Nine coils are wound tightly round the teeth of a stator stack, and at both ends of the stack something must carry the wire over the steel edge and keep the turns in place. The stack is 155 mm outside and 95 in the bore, with teeth 16 mm wide and three 4 mm holes on a 143 mm circle, behind every third tooth. The coils lie between 52 and 65 mm from the axis, in 1.5 mm wire. Polyester liners 0.25 mm thick line the slots, and stand 4 mm out of the stack at each end, up through this part. At one end, sleeved links 2.5 mm thick run round from coil to coil at three levels. The housing's bore is 152 mm, the rotor is 93 mm across, and there is 21 mm of height. It gets as hot as 130 C. 8,000 a year.

A shape with nine seats and eighteen walls is a moulding. PBT with 30% glass, flame rated V0, stays stiff under the wire at 130 C. One shape serves both ends, so one tool makes all 8,000.

A 2.5 mm plate, 150 mm across with a 96 mm bore, lies on the stack and follows its slots. On each tooth a crown rises to 6 mm, with its edges rounded to 2 mm so that the wire isn't kinked. It is cored from below, which keeps thick plastic from sinking.

Cheeks 1.6 mm thick hold the turns: a low one toward the bore, and a wider one outside that reaches 19.5 mm above the stack. Behind it an 11 mm rim forms a trough for the links. At its floor it is 5.7 mm wide behind the middle of each flat cheek and 3.6 mm at the cheek's ends, which still lets the 2.5 mm links through. Three tapered pegs, 2 mm long, locate the part in the stack's holes.

The part in CadQuery (millimetres):

```python
"""End insulator."""

import math
import cadquery as cq

STATOR_BORE = 95
SLOTS = 9
TOOTH_W, SHOE_BACK, SHOE_TIP, SLOT_MOUTH, YOKE_BACK = 16, 50.5, 2, 4, 66
PEG_CIRCLE = 143
PEG_HOLE = 4
INSULATOR_T = 2.5
INSULATOR_D = 150
INSULATOR_BORE = 96
CREEPAGE, CROWN_R, CROWN_CORE = 4, 2, 10  # the liners stand this far out of the stack; the wire then turns over a round crown
CROWN_H = CREEPAGE + CROWN_R
COIL_FROM = 52
COIL_TO = 65
CHEEK_T, LINER_PLAY, RIM_H = 1.6, 0.05, 11
CHEEKS = ((COIL_FROM - 1, TOOTH_W - 0.6, 11), (YOKE_BACK + 0.9, 34, 17))  # place along the tooth, width, height


def polar(r, angle):
    return r * math.cos(math.radians(angle)), r * math.sin(math.radians(angle))


def swung(point, angle):
    c, s = polar(1, angle)
    return point[0] * c - point[1] * s, point[0] * s + point[1] * c


def lean(length, angle):
    return length * math.tan(math.radians(angle))


TOOTH_ANGLES = [30 + 360 * k / SLOTS for k in range(SLOTS)]
SLOT_ANGLES = [a + 180 / SLOTS for a in TOOTH_ANGLES]
HALF_SLOT = 180 / SLOTS


def slot_outline(shoe, shoe_tip, tooth, yoke):
    """A slot about +x, open to the bore. shoe and yoke are measured along the tooth beside it."""
    side = [(STATOR_BORE / 2 - 3, -SLOT_MOUTH / 2), (shoe_tip, -SLOT_MOUTH / 2), swung((shoe, tooth / 2), -HALF_SLOT), swung((yoke, tooth / 2), -HALF_SLOT)]
    return [*side, (yoke / polar(1, HALF_SLOT)[0], 0), *[(x, -y) for x, y in reversed(side)]]


slot = (
    cq.Workplane("XY")
    .polyline(slot_outline(SHOE_BACK - LINER_PLAY, STATOR_BORE / 2 + SHOE_TIP - LINER_PLAY, TOOTH_W - 2 * LINER_PLAY, YOKE_BACK + LINER_PLAY))
    .close()
    .extrude(INSULATOR_T)
    .edges("|Z")
    .fillet(0.5)
)
insulator = cq.Workplane("XY").circle(INSULATOR_D / 2).circle(INSULATOR_BORE / 2).extrude(INSULATOR_T)
for angle in SLOT_ANGLES:
    insulator = insulator.cut(slot.rotate((0, 0, 0), (0, 0, 1), angle))

# A cored crown on each tooth, between cheeks that keep the end turns on it
(first, _, _), (last, _, _) = CHEEKS
foot, top = TOOTH_W / 2 - 2 * LINER_PLAY, TOOTH_W / 2 - 4 * LINER_PLAY
crown = (
    cq.Workplane("YZ", origin=(first, 0, 0))
    .polyline([(foot, INSULATOR_T), (top, CROWN_H), (-top, CROWN_H), (-foot, INSULATOR_T)])
    .close()
    .extrude(last - first)
    .edges("|X and >Z")
    .fillet(CROWN_R)
)
for place, width, height in CHEEKS:
    cheek = cq.Workplane("XY", origin=(place, 0, INSULATOR_T)).rect(CHEEK_T, width).extrude(height, taper=0.7)
    crown = crown.union(cheek)
core = (
    cq.Workplane("XY", origin=((COIL_FROM + COIL_TO) / 2, 0, 0))
    .placeSketch(cq.Sketch().rect(CROWN_CORE, CROWN_CORE).vertices().fillet(1.5))
    .extrude(CROWN_H - INSULATOR_T, taper=3)
)
for angle in TOOTH_ANGLES:
    insulator = insulator.union(crown.rotate((0, 0, 0), (0, 0, 1), angle)).cut(core.rotate((0, 0, 0), (0, 0, 1), angle))

# The rim makes a trough behind the cheeks for the links between coils
rim, lean_in = INSULATOR_D / 2, lean(RIM_H, 0.7)
insulator = insulator.union(
    cq.Workplane("XZ")
    .polyline([(rim - CHEEK_T, INSULATOR_T), (rim, INSULATOR_T), (rim - lean_in, INSULATOR_T + RIM_H), (rim - CHEEK_T + lean_in, INSULATOR_T + RIM_H)])
    .close()
    .revolve(360, (0, 0, 0), (0, 1, 0))
)

# Pegs for the stack's holes
pegs = (
    cq.Workplane("XY")
    .polarArray(PEG_CIRCLE / 2, TOOTH_ANGLES[0], 360, 3)
    .circle((PEG_HOLE - 0.3) / 2)
    .extrude(-2, taper=3)
)
result = insulator.union(pegs)
```
